Close the back of a small gearbox, please. Datum: spindle axis, x along the box, depth from the door. The box is a zinc casting from x = −42 to 16, 28 mm wide, and its inner block ends at depth 13.5. Its outer walls reach only to depth 6.6. Two steel bars slide in it on edge, their outer faces 12.74 mm from the centre line, between depths 1.25 and 13.25. The cover must keep them in, on the back and on the open part of the sides. A jammed bar leans outward with about 230 N, shared with the casting's wall.

Four 2 mm studs at x = ±12.8, y = ±7.5 are there to fix it. A square spindle, 12.7 mm over its corners, turns through it. Two M5 screws with 10 mm washers at x = −34 and −21 must go in from behind. 60,000 a year, indoors.

Back and two open sides suggest a channel: DC01 sheet 0.91 mm thick, pierced, folded and parted in one progressive die, then zinc plated. It is 58 mm long and 28 mm wide, like the box.

The flanges are 7 mm high and reach forward to depth 7.4, 0.8 mm short of the casting's walls, so the lid seats on the inner block and not on them. Inside, they stand 0.35 mm off the bars. The folds also stiffen the back. How the flanges take a jammed bar is still to be tested.

Four 2.2 mm holes drop over the studs, which are then riveted over. The spindle gets a 13.5 mm hole. The screw holes are 11 mm, so screws and washers pass through and clamp the casting, not the thin lid. The web between these two holes is 2 mm, still over twice the sheet.

The model, in CadQuery:

```python
"""Case lid. z counts from its outer back face, at depth 14.41, toward the door."""

import cadquery as cq

SPINDLE_HOLE = 13.5
CASE_SCREWS = [(-34, 0), (-21, 0)]
CASE_X = (-42, 16)
CASE_W = 28
LID_T, LID_H, LID_BEND = 0.91, 7, 0.5
HEAD_HOLE = 11
RIVET_D = 2
RIVETS = [(x, y) for x in (-12.8, 12.8) for y in (-7.5, 7.5)]

length = CASE_X[1] - CASE_X[0]

inside = (
    cq.Workplane("XY", origin=(CASE_X[0], 0, LID_T))
    .box(length, CASE_W - 2 * LID_T, LID_H - LID_T, centered=(False, True, False))
    .edges("|X and <Z")
    .fillet(LID_BEND)
)

lid = (
    cq.Workplane("XY", origin=(CASE_X[0], 0, 0))
    .box(length, CASE_W, LID_H, centered=(False, True, False))
    .edges("|X and <Z")
    .fillet(LID_BEND + LID_T)
    .cut(inside)
)

result = (
    lid.copyWorkplane(cq.Workplane("XY"))
    .pushPoints([(0, 0)])
    .circle(SPINDLE_HOLE / 2)
    .cutBlind(LID_T)
    .pushPoints(CASE_SCREWS)
    .circle(HEAD_HOLE / 2)
    .cutBlind(LID_T)
    .pushPoints(RIVETS)
    .circle((RIVET_D + 0.2) / 2)
    .cutBlind(LID_T)
)
```
